A drone's rotor has two folding blades. Each turns on a bolt that stands in the hub below, and something must hold the bolts' upper ends so that they don't bend. That is this part.

Datum: the rotor's axis, with x through both bolts.
- Bolts: x = ±21, shoulder 5 mm in diameter. The shoulder ends 2.0 to 2.25 mm above this part's underside, where an M4 thread begins. A nut on a 12 mm washer must clamp this part down on the 8 mm sleeve round the bolt, not bear on the shoulder.
- Hub: a flat-topped block 19 mm long and 17 mm wide in the middle, with a 4 mm centre hole and four M3 screws at (±5.5, ±4.5).
- Spring washers 16 mm across press on the underside round each bolt, with their inner edge, which is 8.2 mm across.
- Pull: 540 N outward at each bolt at 4,800 rpm.
- It spins in pesticide mist, so weight and balance count. 4,000 a year.

Everything here lies in one plane, so a laser-cut plate is enough. Only the two bolt holes need more accuracy than the laser gives, and they are reamed to 5 mm in a jig. 7075-T6 keeps the plate light and strong, and it is anodised.

The bolt settles the thickness. Its shoulder reaches up to 2.25 mm into the plate, so 2.5 mm leaves at least 0.25 mm for the nut to clamp. Anything thinner than the shoulder's reach would leave the nut tight on the bolt and the plate loose.

The outline is a slot shape, 60 x 17 mm. It matches the hub's width and covers the 16 mm spring washers, but for a sliver of their rims. Between the hub and each bolt a cross slot of 9 x 3.2 mm leaves 8 mm of width. The pull there is 540/(8 x 2.5) = 27 MPa, which the alloy takes with ease. Each slot bares up to 1.1 mm of a spring washer's rim. That does no harm, as the washer presses with its inner edge, 2.8 mm from the slot. The plate is the same on both sides of the axis, so it adds no imbalance.

CAD program (CadQuery, mm):

```python
"""Hub plate."""

import cadquery as cq

M3_CLEAR = 3.4
BOLT_R = 21
BOLT_D = 5
HUB_W = 17
HUB_L = 60
HUB_SCREW_X, HUB_SCREW_Y, HUB_PILOT = 5.5, 4.5, 4
HUB_PLATE_T = 2.5


def hub_plate_blank():
    return (
        cq.Workplane("XY")
        .slot2D(HUB_L, HUB_W)
        .extrude(HUB_PLATE_T)
        .faces(">Z")
        .workplane(origin=(0, 0, HUB_PLATE_T))
        .tag("top")
        .rarray(2 * HUB_SCREW_X, 2 * HUB_SCREW_Y, 2, 2)
        .hole(M3_CLEAR)
        .workplaneFromTagged("top")
        .pushPoints([(12.5, 0), (-12.5, 0)])
        .slot2D(9, 3.2, 90)
        .cutThruAll()
        .workplaneFromTagged("top")
        .hole(HUB_PILOT)
    )


plate = (
    hub_plate_blank()
    .workplaneFromTagged("top")
    .pushPoints([(BOLT_R, 0), (-BOLT_R, 0)])
    .hole(BOLT_D)
)

result = plate
```
